Each of a gripper's two fingers has two metal side plates. This part fills the space between them and holds the rubber pads that touch the object. Sizes in mm, from the finger's pivot.

- Side plates: inner faces 8.1 and 3.8 to either side of the gripper's centre plane. They reach 126 toward the tip. Over the last 55 or so their inner edge is straight, 10 inward of the pivot.
- M3 bolts join the plates at (outward, toward the tip): −5, 21; −5, 56; −1, 77; −3, 99.
- Pivot screw: 5.97 diameter, carried by the plates.
- Each plate also has a lever, which runs inward from the pivot to a pull rod. The rod and a lever of the other finger move between them, and come within 13.5 of the pivot's axis. That space stays free.
- Object: usually a 16 mm round shaft, on an axis 22 inward of the pivot. It must centre itself.
- Pads: two a finger, 6.5 × 30 × 2 rubber, centred 108 from the pivot.
- Squeeze up to 220 N. Mud and water.
- 100 a year.

The plates take the bending, so the core only has to keep them apart and back up the pads. PA12 is enough. Powder printing makes the odd jaw shape without a mould, which 100 a year wouldn't repay.

The body follows the plates' outline without their levers and is 11.9 thick, the distance between the plates. The bolts pass through 3.4 holes. The pivot's hole is 6.5, loose on purpose, so that the plates carry the pivot.

To centre a round shaft, the jaw is a V of 130°, with a pad on each flank. Each flank lies 10 from the shaft's axis: 8 for the shaft and 2 for the rubber. The V is 14 wide and 30 long. It is centred on the gripper's plane, not on the core, so it overhangs one plate; it can, because it stands inward of the plates' edge. At 220 N each pad sees about 121 N, or 0.6 MPa.

The part in CadQuery (millimetres):

```python
"""Finger core. The pivot's axis is z, x points outward and y toward the tip; z = 0 is the plate's face 8.1 from the gripper's centre plane."""

import math
import cadquery as cq

CLEARANCE = {3: 3.4, 4: 4.5, 5: 5.5, 6: 6.6, 8: 9.0}  # ISO 273 medium
pivot = (22, 272)
pivot_d = 6
finger_core = 11.9
finger_inner = 3.8
finger_bolts = [(-5, 21), (-5, 56), (-1, 77), (-3, 99)]  # from the pivot: outward, and toward the tip
finger_length = 126
finger_face = -10
pad_face = 8
pad_length = 30
pad_sheet = 2
jaw_half, jaw_lean = 7, 25  # each jaw is a V of 130 degrees about the gripped shaft's axis, with a pad on each flank
jaw_root = (pad_face + pad_sheet) / math.cos(math.radians(jaw_lean)) - pivot[0]
pad_reach = finger_length - 3 - pad_length / 2  # from the pivot to the middle of a pad
finger_arcs = [(0, 0, 9), (11, 45, -10), (-33, 83, 42), (finger_face + 3, finger_length - 3, 3), (finger_face - 42, 68, -42), (-10, 38, 6)]


def belt(arcs):
    """A closed outline of arcs (u, v, radius) and their common tangents, counter-clockwise; a negative radius is hollow."""
    runs = []
    for (u, v, r), (u2, v2, r2) in zip(arcs, arcs[1:] + arcs[:1]):
        heading = math.atan2(v2 - v, u2 - u) - math.asin((r2 - r) / math.hypot(u2 - u, v2 - v))
        out_u, out_v = math.sin(heading), -math.cos(heading)
        runs.append(((u + out_u * r, v + out_v * r), (u2 + out_u * r2, v2 + out_v * r2)))
    sketch = cq.Workplane("XY").moveTo(*runs[0][0])
    for (_, end), (following, _) in zip(runs, runs[1:] + runs[:1]):
        sketch = sketch.lineTo(*end).tangentArcPoint(following, relative=False)
    return sketch.close()


middle, lip = finger_core - finger_inner, jaw_root - jaw_half * math.tan(math.radians(jaw_lean))
jaw = (
    cq.Workplane("XZ")
    .workplane(offset=-(pad_reach + pad_length / 2))
    .polyline([(finger_face, middle - jaw_half), (finger_face, middle + jaw_half), (lip, middle + jaw_half), (jaw_root, middle), (lip, middle - jaw_half)])
    .close()
    .extrude(pad_length)
)

result = (
    belt(finger_arcs)
    .extrude(finger_core)
    .faces(">Z")
    .workplane(origin=(0, 0, finger_core))
    .hole(pivot_d + 0.5)
    .pushPoints(finger_bolts)
    .hole(CLEARANCE[3])
    .union(jaw)
)
```
